- Outer cover of a self-rolling cat ball: grips the floor, spares furniture, and takes teeth, claws and a 50 N cat.
- Datum: ball centre, z towards the button pole, y up, in mm.
- Shell underneath: sphere of 20.3 radius with a snap seam at z 0, to be covered. Assembled before the cover goes on.
- Round the pole the shell has a groove, radius 13.2 to 14.05, floor z 14; outside it a ledge at z 14.5.
- A light ring of 14.6 outer radius snaps in afterwards. Its outer rim comes down to z 15. Over the groove its underside follows a sphere of 20.45 radius.
- Locating hole in the groove's inner wall: 1.6 wide at (0, −13.1), z 14.3 to 14.9.
- Outside: flush with the ring at 21.5 radius; football pattern, one pentagon centred on the pole.
- Saliva, dust, splashes. 200,000 a year.

The cover goes on after the shell is closed and must hide the seam, so it is one piece that stretches over the shell. Its mouth is 26.2 mm across and the shell 40.6 mm, a stretch of 55%. Silicone takes that and recovers, and stands saliva. It is compression moulded round a ball core and stripped off.

The fitted wall is 1.17 mm. Grooves 0.3 mm deep and 0.5 mm wide draw the pentagons and hexagons and leave 0.87 mm under them. The inside is moulded 0.2 mm under the shell's radius, so the skin sits tight and doesn't creep as the ball rolls. With only the inside made smaller, the wall would be 1.4 mm and the skin would stand at 21.67 mm radius on the shell, 0.17 mm too far out. So the whole skin is moulded 1% small, to 20.1 mm radius inside and 21.29 mm outside. On the shell it stretches to 21.47 mm, 0.03 mm under the ring. Core and cavity are then cut larger by the silicone's shrinkage, some 2 to 4%.

Round the mouth a bead fills the groove, and the ring shuts it in. It is moulded 0.08 mm under the radius of the groove's inner wall, so it draws tight on it. Beside it the lip, 0.63 mm thick once stretched, lies in a 0.5 mm gap, so it is squeezed by 0.13 mm against splashes and leaves no loose edge for teeth. A 1.5 mm lug in the locating hole keeps the pattern in line with the pole.

The model, in CadQuery:

```python
"""Skin."""

import math
import cadquery as cq

ball_r = 21.5
groove_w = 0.5
groove_depth, groove_floor = 0.3, 0.35
ring_r = 14.6
root_round = 0.25
skin_wall = 1.2
skin_stretch = 0.2  # moulded this much under the shell's radius, and the rest of the skin smaller in proportion
shell_r = ball_r - skin_wall
deck_top = 14.9
skin_bead_r, skin_bead_z, skin_bead_crown = (13.25, 14), 14, 20.4  # the crown is a radius of the ball
skin_lip_z = 14.5
skin_lip = 0.65
skin_key_r, skin_key_d, skin_key_z = 13.1, 1.5, 14.3


def across(radius, offset):
    """On a sphere about the centre: the distance from the axis at a height, or the height at a distance."""
    return math.sqrt(radius**2 - offset**2)


def polar(radius, angle):
    return radius * math.cos(math.radians(angle)), radius * math.sin(math.radians(angle))


def direction(from_pole, from_top):
    z, off_axis = polar(1, from_pole)
    y, x = polar(off_axis, from_top)
    return cq.Vector(x, y, z)


pentagon_step = math.degrees(math.atan(2))
pentagon_centres = [direction(0, 0), direction(180, 0),
                    *[direction(pentagon_step, 72 * k) for k in range(5)],
                    *[direction(180 - pentagon_step, 36 + 72 * k) for k in range(5)]]


def neighbours(a, b):
    return abs(math.degrees(a.getAngle(b)) - pentagon_step) < 1


def panel(sides):
    """One raised panel about z, with a corner towards +x."""
    top, side = pentagon_centres[0], pentagon_centres[2]
    edge_angle = (top * 2 + side).getAngle(top + side * 2)
    corner_r = math.sin(edge_angle / 2) / math.sin(math.pi / sides)
    corners = [cq.Vector(*polar(corner_r, 360 / sides * k), across(1, corner_r)) for k in range(sides)]
    lean_out = (groove_w - groove_floor) / 2 / groove_depth
    foot, crest = ball_r - 1.5 * groove_depth, ball_r + groove_depth
    flank = [(r, groove_w / 2 + (r - ball_r) * lean_out) for r in (foot, crest)]

    # All that lies beyond a seam, with the sloping flank of the groove
    beyond = (
        cq.Workplane("XZ")
        .polyline([(0, groove_floor / 4), (foot, groove_floor / 4), *flank, (crest, -crest), (0, -crest)])
        .close()
        .revolve(360, (0, 0, 0), (0, 1, 0))
        .val()
    )
    part = cq.Workplane("XZ").sphere(ball_r).intersect(
        cq.Workplane("XY", origin=(0, 0, ball_r * corners[0].z - 2))
        .box(3 * ball_r, 3 * ball_r, ball_r, centered=(True, True, False))
    )
    for a, b in zip(corners, corners[1:] + corners[:1]):
        inward = a.cross(b).normalized()
        seam = cq.Plane((0, 0, 0), xDir=(a + b) * -1, normal=inward)
        part = part.cut(cq.Workplane(obj=beyond.moved(cq.Location(seam))))
    return part.val()


def panels():
    def placed(shape, middle, corner):
        middle = middle.normalized()
        plane = cq.Plane((0, 0, 0), xDir=corner - middle * corner.dot(middle), normal=middle)
        return shape.moved(cq.Location(plane))

    pentagon, hexagon = panel(5), panel(6)
    pentagons = [placed(pentagon, a, next(b for b in pentagon_centres if neighbours(a, b))) for a in pentagon_centres]
    hexagons = [placed(hexagon, a + b + c, a * 2 + b)
                for i, a in enumerate(pentagon_centres)
                for j, b in enumerate(pentagon_centres[:i])
                for c in pentagon_centres[:j]
                if neighbours(a, b) and neighbours(b, c) and neighbours(a, c)]
    return pentagons + hexagons


def football():
    core = cq.Workplane("XY").sphere(ball_r - groove_depth).val()
    return cq.Workplane(obj=core.fuse(*panels()).clean())


# Drawn as fitted, and scaled at the end to the size as moulded
mouth_r, bead_r = skin_bead_r
lip_top = skin_lip_z + skin_lip
crown_end = across(skin_bead_crown, lip_top)
crown_mid = (mouth_r + crown_end) / 2

# The room for the shell, and round the mouth a bead that is shut in between the grooves of shell and ring
room = (
    cq.Workplane("XZ")
    .moveTo(0, -shell_r)
    .threePointArc((shell_r, 0), (across(shell_r, skin_lip_z), skin_lip_z))
    .lineTo(bead_r, skin_lip_z)
    .lineTo(bead_r, skin_bead_z + root_round)
    .tangentArcPoint((bead_r - root_round, skin_bead_z), relative=False)
    .lineTo(mouth_r + root_round, skin_bead_z)
    .tangentArcPoint((mouth_r, skin_bead_z + root_round), relative=False)
    .lineTo(mouth_r, across(skin_bead_crown, mouth_r))
    .threePointArc((crown_mid, across(skin_bead_crown, crown_mid)), (crown_end, lip_top))
    .lineTo(ring_r, lip_top)
    .lineTo(ring_r, ball_r + 1)
    .lineTo(0, ball_r + 1)
    .close()
    .revolve(360, (0, 0, 0), (0, 1, 0))
)

# a lug that clocks the pattern on the shell
lug = (
    cq.Workplane("XY", origin=(0, -skin_key_r, skin_key_z))
    .circle(skin_key_d / 2)
    .extrude(deck_top - skin_key_z)
)

skin = football().cut(room).union(lug)

result = cq.Workplane(obj=skin.val().scale(1 - skin_stretch / shell_r))
```
